Two parallel rods carry a cart's sprung bumper and let it slide back 100 mm. Design the rod.

Zero is its tail end, where a 5 mm cross plate joins the two rods and rests against the rear guide. With the bumper out, the rear plain bush reaches from 0 to 9 mm and the front one from 265 to 273 mm, followed by a wiper. Bushes, wiper and a set collar for the spring will be bought to suit your diameter. At the head is an upright post of 25 mm square tube with 2 mm walls, centred at 396 mm. The rods lie 250 mm apart; the bumper's ends reach 165 mm outside them and sweep back to 145 mm. The rod may pass through its rear wall and should bear on the inside of its front wall.

Someone will step on the middle of the bumper: allow 800 N, shared by the two rods. Spray and grit reach them. 50 rods a year.

Stepping on the bumper puts 400 N on each rod, 127 mm beyond the middle of the front bush: 51 Nm. A 16 mm rod sees 126 MPa. A 12 mm rod would see 300 MPa and could stay bent, jamming the bumper. A step on one end is a known limit: 800 N acting 251 mm behind the post bends the nearer rod at its head with up to 200 Nm, or 500 MPa. That rod can stay bent and jam the bumper, so check that it still slides after such a step.

The running surface must stay smooth in spray without grease, so I take bright 304 bar and leave its diameter as drawn. Only the ends are machined: faced to 406.5 mm, which reaches the inside of the post's front wall, and chamfered 0.5 mm so that they don't cut the wiper.

Each end has an M8 thread 20 mm deep. At the head, a screw through the post's front wall pulls the rod against it, while the rear wall steadies it. At the tail, a bolt holds the cross plate. With both ends alike, the rod can't be fitted the wrong way round. It is passivated last.

The part in FreeCAD (millimetres):

```python
"""Bow rod."""

import FreeCAD as App
import Part
from FreeCAD import Vector

UP = Vector(0, 0, 1)
DOWN = Vector(0, 0, -1)
PITCH = {3: 0.5, 4: 0.7, 5: 0.8, 6: 1, 8: 1.25, 10: 1.5, 12: 1.75, 16: 2}  # ISO 261 coarse
MAST = 25
MAST_WALL = 2
BOW_Y = 2545
BOW_ROD_D = 16
SWITCH_LUG_Y = 2150
BOW_BUSH_FLANGE = 1
BOW_TAIL_Y = SWITCH_LUG_Y - BOW_BUSH_FLANGE


def blind_bore(at, way, d, depth):
    """Ends in the point of a 118 degree drill."""
    bore = Part.makeCylinder(d / 2, depth, at, way)
    point = Part.makeCone(d / 2, 0, 0.3 * d, at + way * depth, way)
    return bore, point


def turned(points):
    """Revolves (radius, along) corners about Z."""
    corners = [Vector(u, 0, v) for u, v in points]
    face = Part.Face(Part.makePolygon(corners + corners[:1]))
    return face.revolve(Vector(0, 0, 0), UP, 360)


BOW_ROD_L, BOW_ROD_DRILL = BOW_Y + MAST / 2 - MAST_WALL - BOW_TAIL_Y, 26
BOW_ROD_THREADS = [(Vector(0, 0, 0), UP, 8, 20), (Vector(0, 0, BOW_ROD_L), DOWN, 8, 20)]

r = BOW_ROD_D / 2
piece = turned([(0, 0), (r - 0.5, 0), (r, 0.5), (r, BOW_ROD_L - 0.5), (r - 0.5, BOW_ROD_L), (0, BOW_ROD_L)])
for at, way, d, depth in BOW_ROD_THREADS:
    for tool in blind_bore(at, way, d - PITCH[d], BOW_ROD_DRILL):
        piece = piece.cut(tool)
    piece = piece.cut(Part.makeCylinder(d / 2, depth, at, way))

result = piece
Part.show(result)
```
